When a robot finger hits something hard, its closing cord jerks. We want some spring and damping between the cord's end and the fingertip. The cord is looped round the middle of a steel pin, 5 mm across and 18 mm long, which lies across the aluminium fingertip. Two of your parts hold that pin, one on each side of the cord, and are all that it touches.

From the fingertip's middle, each has the space between 1.6 mm, where the cord's slot ends, and 9.5 mm, the outer face. Round the pin's axis the aluminium can be opened by 3.5 mm, and by 5.5 mm on the side towards which the cord pulls.

The full pull is 475 N for both together. They should then give about 1 mm. The pin must stay put by itself but push out when the cord is changed. Sixty pieces a year.

Each part takes 237 N and should give 1 mm, in a space of a few millimetres. That is a job for rubber in compression: natural rubber of 65 Shore A, pressed and cured in a small closed tool.

All the force goes one way, so the rubber belongs there. The outline is an oval, 7 × 9 mm, with the hole at the centre of one round end. That puts 3 mm of rubber under the pin and 1 mm elsewhere. A length of 7 mm uses most of the width and keeps the mean pressure on the aluminium seat at 237 / (7 × 7) = 4.8 MPa. One millimetre is then a third of the rubber's depth. The real stiffness has to be tested, since the aluminium confines the rubber.

The 4.8 mm hole grips the 5 mm pin, which can still be pushed out. A 0.3 mm chamfer round one end helps the part into its seat, where it is bonded.

The model, in CadQuery:

```python
"""Buffer. The origin is on the pin's axis, at the chamfered end, which goes in first and sits 1.9 mm from the
fingertip's middle. z points outwards, and x to the side where the seat is deeper."""

import cadquery as cq

BUFFER_D = 7
BUFFER_OVAL = 2
BUFFER_BORE = 4.8
BUFFER_LONG = 7
LEAD_IN = 0.3

# Shore A65 rubber, the spring and damper in series with the cord. It grips the pin, which is pushed out
# to change the cord
buffer = (
    cq.Workplane("XY")
    .center(BUFFER_OVAL / 2, 0)
    .slot2D(BUFFER_OVAL + BUFFER_D, BUFFER_D)
    .extrude(BUFFER_LONG)
    .faces("<Z")
    .edges()
    .chamfer(LEAD_IN)
    .faces(">Z")
    .workplane(origin=(0, 0, 0))
    .hole(BUFFER_BORE)
)

result = buffer
```
